- Retains the outer of two ball bearings on the fixed pin of a belt idler.
- Bearing 6001: bore 12 mm, inner ring 17.1 mm outside, outer ring 28 mm. The outer ring turns with the idler.
- The pin ends 0.2 mm inside the inner ring's face, and has a central M6 screw with a 10 mm head.
- The screw clamps with about 9 kN, and all of it must pass into the inner ring.
- It sits in the idler's open end, which is 28 mm wide.
- Light grease, workshop air.
- 3,000 a year.

Only the inner ring may be touched, or the idler drags. The outside is therefore 16.5 mm, 0.6 mm less than the ring, which leaves a contact band from 12 to 16.5 mm. Its 101 mm² carry 9 kN at 89 MPa.

The 10 mm screw head lies wholly over the bearing's bore, so the clamping force shears the washer, hardest round the head's 10 mm edge. At 3 mm thick that is 9,000 / (π x 10 x 3) = 95 MPa. Tempered C45 yields in shear at 430 / √3 = 248 MPa, a margin of 2.6.

Bending is harder on it. From the middle of the head's face to the middle of the contact band is 3 mm, so the washer's section, 4.95 x 3 mm on each side of the hole, takes 9,000 x 3 / (2 x π) = 4,300 N mm. Even fully yielded, it needs 4,300 / (4.95 x 3² / 4) = 386 MPa for that, and S235 has 235 MPa. In S235 the washer would dish and the screw would slacken. The steel is therefore C45, quenched and tempered, which has 430 MPa, a margin of 1.1. At 1.6 mm, the usual thickness for M6, the washer would need 1,360 MPa, and even this steel would yield.

The piece is turned, drilled 6.6 mm and parted off from tempered C45 bar in one go, then zinc plated. A 0.3 mm chamfer marks the outer side, and the flat side keeps its full width for the ring.

CAD program (OpenSCAD, mm):

```openscad
// Idler washer.

$fn = 96;

eps = 0.01;

CLEAR = [[3, 3.4], [4, 4.5], [5, 5.5], [6, 6.6], [8, 9], [10, 11], [12, 13.5], [16, 17.5]];
PIN_SHOULDER_D = 16.5;
IDLER_WASHER_T = 3;  // in C45, quenched and tempered: it bends between the screw's head and the ring

outside = PIN_SHOULDER_D;
screw = 6;
thickness = IDLER_WASHER_T;
chamfer = 0.3;

module disc() {
    rotate_extrude()
        polygon([
            [0, 0],
            [outside / 2, 0],
            [outside / 2, thickness - chamfer],
            [outside / 2 - chamfer, thickness],
            [0, thickness]
        ]);
}

difference() {
    disc();
    translate([0, 0, -eps])
        cylinder(d = lookup(screw, CLEAR), h = thickness + 2 * eps);
}
```
